- Drive wheel of a light indoor robot, on smooth floors; 40 a year.
- It sits on a gearbox's plastic output shaft: 5.4 mm in diameter, two flats 3.7 mm apart, 9 mm long from the gearbox face. The shaft's end has a 1.7 mm hole, 7 mm deep, for a 2.2 × 9.5 tapping screw.
- Measured from the gearbox face: a bearing collar stands 0.6 mm proud, and two screw heads stand 2.4 mm proud within 25.5 mm of the axis.
- The floor is 33 mm below the axis. The wheel's outer face may lie at most 25 mm from the gearbox face.
- Loads: 2 N of weight, 4 N if the whole robot lands on it, 0.08 N m when the motor stalls, 200 rpm unloaded.
- It must come off again for repair.

The floor height sets the diameter at 66 mm. I print the wheel in PETG, outer face on the bed, so the five spokes, 5 mm wide and 11 mm deep, bend along the layers and not across them.

The rim is 15 mm wide and ends 5 mm from the gearbox face, clear of the screw heads. The hub runs on to 18.5 mm, reaching in over the shaft, while the spokes stay 4 mm back from the rim's inner edge.

Torque goes through the flats, with 0.2 mm of play in the bore. At stall each flat takes about 0.08 N m / 2.6 mm = 31 N. Over half a flat, 2 × 7 mm, that averages about 2 MPa, low for PETG.

A screw from outside keeps the wheel on. Its head sits in a 5.2 mm recess on a 3.2 mm floor, which leaves 6.3 mm of screw in the shaft. Two crossed layers of short bridges roof the recess, so it prints without support.

CAD program (CadQuery, mm):

```python
"""Wheel. The outer face is z = 0, the hub points to +z."""

import cadquery as cq

ON_FLOOR = (True, True, False)
EDGE = 0.5  # chamfer of bed edges and lead-ins
LAYER = 0.2  # of the printed pieces
TT_T = 18.8
TT_SHAFT, TT_FLATS, TT_STUB = 5.4, 3.7, 9
MOTOR_X = 19.2  # inner face of each gearbox
WHEEL_D, WHEEL_W, RIM_T = 66, 15, 4
WHEEL_X = 58  # outer face
SPOKES, SPOKE_W, SPOKE_DEPTH, WINDOW_R = 5, 5, 11, 3
HUB_D, HUB_L, HUB_FLOOR = 14, 18.5, 3.2
HUB_HOLE, HUB_RECESS = 2.4, 5.2  # retaining screw
HUB_BRIDGE, HUB_BRIDGE_L = 2.6, 4.4
HUB_PLAY = 0.2  # pushes on the TT shaft, 5.4 with two flats 3.7 apart, which carry the torque
SHAFT_END = WHEEL_X - MOTOR_X - TT_T - TT_STUB  # below the wheel's outer face

windows = (
    cq.Workplane("XY")
    .placeSketch(
        cq.Sketch()
        .circle(WHEEL_D / 2 - RIM_T)
        .circle(HUB_D / 2 + 2, mode="s")
        .parray(WHEEL_D / 4, 0, 360, SPOKES)
        .rect(WHEEL_D / 2, SPOKE_W, mode="s")
        .reset()
    )
    .extrude(SPOKE_DEPTH)
    .edges("|Z")
    .fillet(WINDOW_R)
)

hub = cq.Workplane("XY").circle(HUB_D / 2).extrude(HUB_L).faces(">Z").edges().chamfer(EDGE)

shaft = (  # TT shaft
    cq.Workplane("XY", origin=(0, 0, SHAFT_END))
    .placeSketch(
        cq.Sketch()
        .circle((TT_SHAFT + HUB_PLAY) / 2)
        .rect(TT_FLATS + HUB_PLAY, HUB_D, mode="i")
    )
    .extrude(HUB_L)
)

wheel = (
    cq.Workplane("XY")
    .circle(WHEEL_D / 2)
    .extrude(WHEEL_W)
    .edges("%CIRCLE")
    .chamfer(EDGE)
    .cut(cq.Workplane("XY", origin=(0, 0, SPOKE_DEPTH)).circle(WHEEL_D / 2 - RIM_T).extrude(WHEEL_W))
    .cut(windows)
    .union(hub)
    .cut(shaft)
)
wheel = wheel.newObject(wheel.faces(">Z").val().innerWires()[0].Edges()).chamfer(EDGE)
wheel = wheel.cut(cq.Workplane("XY").circle(HUB_HOLE / 2).extrude(HUB_L))
wheel = wheel.cut(cq.Workplane("XY").circle(HUB_RECESS / 2).extrude(SHAFT_END - HUB_FLOOR))
for layers, length in enumerate((HUB_BRIDGE_L, HUB_BRIDGE), 1):  # the recess is roofed by two crossed layers of short bridges
    wheel = wheel.cut(
        cq.Workplane("XY").box(length, HUB_BRIDGE, SHAFT_END - HUB_FLOOR + layers * LAYER, centered=ON_FLOOR)
    )

result = wheel
```
